- Middle piece of a radio remote that clamps on a crutch. It carries the circuit board and, with a separate clamp half behind, grips the tube.
- Datum: tube axis, y along it from the remote's middle, x across, z toward the keys.
- Tube: 22 in diameter. A handle is welded to its rear at y = 10.
- A two-core lead comes from the handle round the tube and must reach the board at x = -15, y = 10.
- Board: 35 × 112, with screws at x = ±13.5, y = 52 and -35. Solder tails stand 2 mm out of its underside.
- Lid: 42 × 136 outside. Four M3 screws run from the clamp half into the lid at x = ±16, y = ±62.5.
- The lid's seat lies no more than 20 mm from the tube's axis.
- Load: key presses of 30 N; none of the wearer's weight. 40 a year.

Saddle, hollow, bosses and lead hole in one piece suit nylon powder printing: 40 pieces a year don't repay a mould, and PA12 is tough enough for a crutch that falls over.

The block matches the lid at 42 × 136 and is 15 mm deep from the tube's axis, which leaves 4 mm over the tube. Its rear face stops 0.3 mm short of the axis plane. The four M3 screws can therefore pull the halves onto the tube before they meet.

Only the two ends bear on the tube. Between them a hollow 36 × 72 and 12 deep saves powder, leaves walls of 3 mm and gives the lead its way round the tube. A 5 mm hole then takes it up to the board.

Four bosses lift the board by 3 mm, clear of its solder tails. Their 2.3 mm holes take thread-forming screws, and they stand over the solid ends, so each hole can be 10 mm deep.

CAD program (CadQuery, mm):

```python
"""Remote body. With the clamp it makes a split housing, which the lid's screws draw shut on the tube. It carries none of the wearer's weight."""

import cadquery as cq

CLEAR = {3: 3.4, 4: 4.5, 5: 5.5, 6: 6.6}


def both(*spots):
    return [(way * x, y) for x, y in spots for way in (1, -1)]


TUBE_D = 22
GRIP_Z = 10
LEAD_WAY = (6, -15)
REMOTE_W = 42
REMOTE_L = 136
REMOTE_HALF = 15
REMOTE_CORNER = 4
REMOTE_SCREWS = both((16, 62.5), (16, -62.5))
REMOTE_BOARD_SCREWS = both((13.5, 52), (13.5, -35))
REMOTE_BOSS = 3
REMOTE_SLIT = 0.6
REMOTE_HOLLOW = (36, 72, 12)


def tube_seat():
    """A saddle at each end of the remote, and a hollow between them."""
    wide, length, deep = REMOTE_HOLLOW
    tube = cq.Workplane("XZ").circle(TUBE_D / 2).extrude(REMOTE_L, both=True)
    hollow = (
        cq.Workplane("XY")
        .center(0, GRIP_Z)
        .rect(wide, length)
        .extrude(deep)
        .edges("|Z")
        .fillet(3)
    )
    return tube.union(hollow)


body = (
    cq.Workplane("XY", origin=(0, 0, REMOTE_SLIT / 2))
    .rect(REMOTE_W, REMOTE_L)
    .extrude(REMOTE_HALF - REMOTE_SLIT / 2)
    .edges("|Z")
    .fillet(REMOTE_CORNER)
    .cut(tube_seat())
)

bosses = (
    cq.Workplane("XY", origin=(0, 0, REMOTE_HALF))
    .pushPoints(REMOTE_BOARD_SCREWS)
    .circle(6.5 / 2)
    .extrude(REMOTE_BOSS)
)

result = (
    body.union(bosses)
    .copyWorkplane(cq.Workplane("XY", origin=(0, 0, REMOTE_HALF + REMOTE_BOSS)))
    .pushPoints(REMOTE_BOARD_SCREWS)
    .hole(2.3, 7 + REMOTE_BOSS)
    .copyWorkplane(cq.Workplane("XY", origin=(0, 0, REMOTE_HALF)))
    .pushPoints(REMOTE_SCREWS)
    .hole(CLEAR[3], REMOTE_HALF)
    .copyWorkplane(cq.Workplane("XY", origin=(0, 0, REMOTE_HALF)))
    .pushPoints([(LEAD_WAY[1], GRIP_Z)])
    .hole(LEAD_WAY[0] - 1, REMOTE_HALF)
)
```
